Fingers and tools must be kept off a battery's two power poles, while staff can still see the bolts. The part is a hinged lid on an existing terminal block.

The datum is the hinge axis; x runs toward the cables, z outward.
- Two pegs, 2.4 mm in diameter and 1.2 mm long, stand on the block's sides, which are 39.2 mm apart. They are bevelled on top toward their tips, so that a skirt pressed down slides out over them.
- The block's barriers rise to z = 2.5 mm and end at x = 24.1 mm.
- A nose 1.6 mm wide on the middle barrier has its tip at x = 24.9, z = −3.1 mm, for holding the lid shut. It slopes above and below, so that a catch can ride over it both ways.
- The recess around it is about 46.5 mm wide, and its back wall is at x = −8 mm.
- It opens at least 90° with one finger, stays attached, and goes on without tools.
- Flame-retardant; 4,000 a year.

The bolts must stay visible and the lid has to flex over its pegs, so it is moulded in clear flame-retardant polycarbonate, 1.2 mm thick.

The plate is 29.4 mm long and lies 0.8 mm above the barriers. Skirts 6 mm deep reach down both sides, 39.6 mm apart, with 2.6 mm eyes that spring over the pegs. The back edge ends 3.9 mm behind the axis, so the lid opens to about 103° before it meets the block.

The lid alone doesn't guard the poles from the cable side. Between it and the block's deck, at z = −9 mm, each pole has an opening about 15 mm wide and 12.3 mm high, through which a 12 mm finger or a tool reaches the pole 10 mm inside. The cables leave there, so the lid can't close it. The cables' designer is asked for a soft boot of flame-retardant silicone on each lug's barrel, with a collar 17 mm wide and 13 mm high in front of the opening. It stands 1 mm outside the lid, which can then swing and still shows the bolts. For a pole without a cable, the block's designer is asked for a plug of the same silicone, 17 mm wide, 12 mm high and 8 mm long. It is pressed in between the barriers, which are about 16.5 mm apart, and fills the opening to 0.3 mm below the lid. Without its boot or plug, a pole isn't guarded on this side.

One tab holds it shut, at the middle of the free edge where the finger lifts. Two corner catches would let the plate bow first. The tab is 5 mm wide and 8.5 mm long, with a 2.4 × 2 mm opening for the nose. It must bend 0.6 mm at 6.9 mm from the plate. Its inner corner with the plate is on the side that is stretched, and polycarbonate cracks from sharp corners, so this one has a radius of 0.6 mm, half the tab's thickness. The radius ends 0.2 mm above the barriers and leaves 6.3 mm to bend, a strain of 1.5 × 1.2 × 0.6 / 6.3² = 2.7 %. Repeated opening needs a test. A 0.6 mm bead along the edge gives the finger a hold.

The part in build123d (millimetres):

```python
"""Terminal cover. Its one catch lies at the middle of the free edge, where the finger lifts, so that the plate doesn't bow.

The hinge axis, the brief's datum, lies at x = 194.5, z = 39 here; x and z point the same ways."""

from build123d import *

BAY_Y = 23.7
BLOCK_X0 = 192
BLOCK_Y = 19.6
BLOCK_TOP = 41.5
PIVOT_R = 2.5
PEG_D = 2.4
PIVOT_X, PIVOT_Z = BLOCK_X0 + PIVOT_R, BLOCK_TOP - PIVOT_R
COVER_X0, COVER_X1, COVER_T, COVER_SKIRT, COVER_PLAY = 190.6, 220, 1.2, 6, 0.2
COVER_UNDER = BLOCK_TOP + 0.8
COVER_BEAD_W, COVER_BEAD_H, COVER_DOT_X, COVER_DOT_D, COVER_DOT_H = 2, 0.6, 201, 4, 0.2
CATCH_W, CATCH_L, CATCH_EYE_W, CATCH_EYE_H, CATCH_Z = 5, 8.5, 2.4, 2, 36.4  # the cover's tab, past the cable end of the middle barrier
CATCH_R = 0.6  # in the tab's inner corner with the plate, which is stretched when the catch bends


def outline(corners, radius=0):
    """A face through corners (x, y) or (x, y, radius)."""
    if sum(a[0] * b[1] - b[0] * a[1] for a, b in zip(corners, [*corners[1:], corners[0]])) < 0:
        corners = corners[::-1]
    with BuildSketch() as sketch:
        Polygon(*[c[:2] for c in corners], align=None)
        for x, y, *own in corners:
            if r := own[0] if own else radius:
                fillet(sketch.vertices().sort_by_distance((x, y, 0))[0], r)
    return sketch.face()


def box_corners(x0, x1, y0, y1):
    return [(x0, y0), (x1, y0), (x1, y1), (x0, y1)]


def flipped(corners, sx=1, sy=1):
    return [(sx * x, sy * y, *rest) for x, y, *rest in corners]


def drafted(face, start, end, draft, radius=0):
    """The face, drawn from z = start to z = end, narrowing by the draft, with its far edges rounded."""
    with BuildPart() as prism:
        extrude(face, abs(end - start), dir=(0, 0, 1), taper=draft)
        if radius:
            fillet(prism.faces().sort_by(Axis.Z)[-1].edges(), radius)
        if end < start:
            mirror(about=Plane.XY, mode=Mode.REPLACE)
    return Pos(0, 0, start) * prism.part


def disc(d, at=(0, 0)):
    with BuildSketch() as sketch:
        with Locations(at):
            Circle(d / 2)
    return sketch.face()


COVER_Y, COVER_HEM = BLOCK_Y + COVER_PLAY, COVER_UNDER - COVER_SKIRT
COVER_HALF = [(COVER_Y, COVER_UNDER, 0.4), (COVER_Y + 0.1, COVER_HEM), (COVER_Y + COVER_T + 0.2, COVER_HEM), (COVER_Y + COVER_T + 0.1, COVER_UNDER + COVER_T, 1)]
CATCH_BACK = [(COVER_X1 - COVER_T - 0.1, COVER_UNDER, CATCH_R), (COVER_X1 - COVER_T, COVER_UNDER - CATCH_L)]
# The tab's root lies inside the plate, so that the corner between them can be rounded
CATCH_ROOT = [(COVER_X1, COVER_UNDER + COVER_T / 2), (COVER_X1 - 3 * COVER_T, COVER_UNDER + COVER_T / 2), (COVER_X1 - 3 * COVER_T, COVER_UNDER)]

top = COVER_UNDER + COVER_T
with BuildPart() as cover:
    extrude(Plane.YZ.offset(COVER_X0) * outline(COVER_HALF + flipped(COVER_HALF, -1)[::-1]), COVER_X1 - COVER_X0, dir=(1, 0, 0))
    with BuildSketch(Plane.XZ):
        with Locations((PIVOT_X, PIVOT_Z)):
            Circle((PEG_D + COVER_PLAY) / 2)
    extrude(amount=BAY_Y, both=True, mode=Mode.SUBTRACT)
    # A bead along the free edge, and a round pad between the poles
    add(drafted(outline(box_corners(COVER_X1 - COVER_BEAD_W, COVER_X1, -BLOCK_Y, BLOCK_Y)), top, top + COVER_BEAD_H, 20))
    add(drafted(disc(COVER_DOT_D, (COVER_DOT_X, 0)), top, top + COVER_DOT_H, 20))
    extrude(Plane.XZ * outline(CATCH_BACK + [(COVER_X1, COVER_UNDER - CATCH_L)] + CATCH_ROOT), CATCH_W / 2, both=True)
    with Locations((COVER_X1, 0, CATCH_Z)):
        Box(3 * COVER_T, CATCH_EYE_W, CATCH_EYE_H, mode=Mode.SUBTRACT)

result = cover.part
```
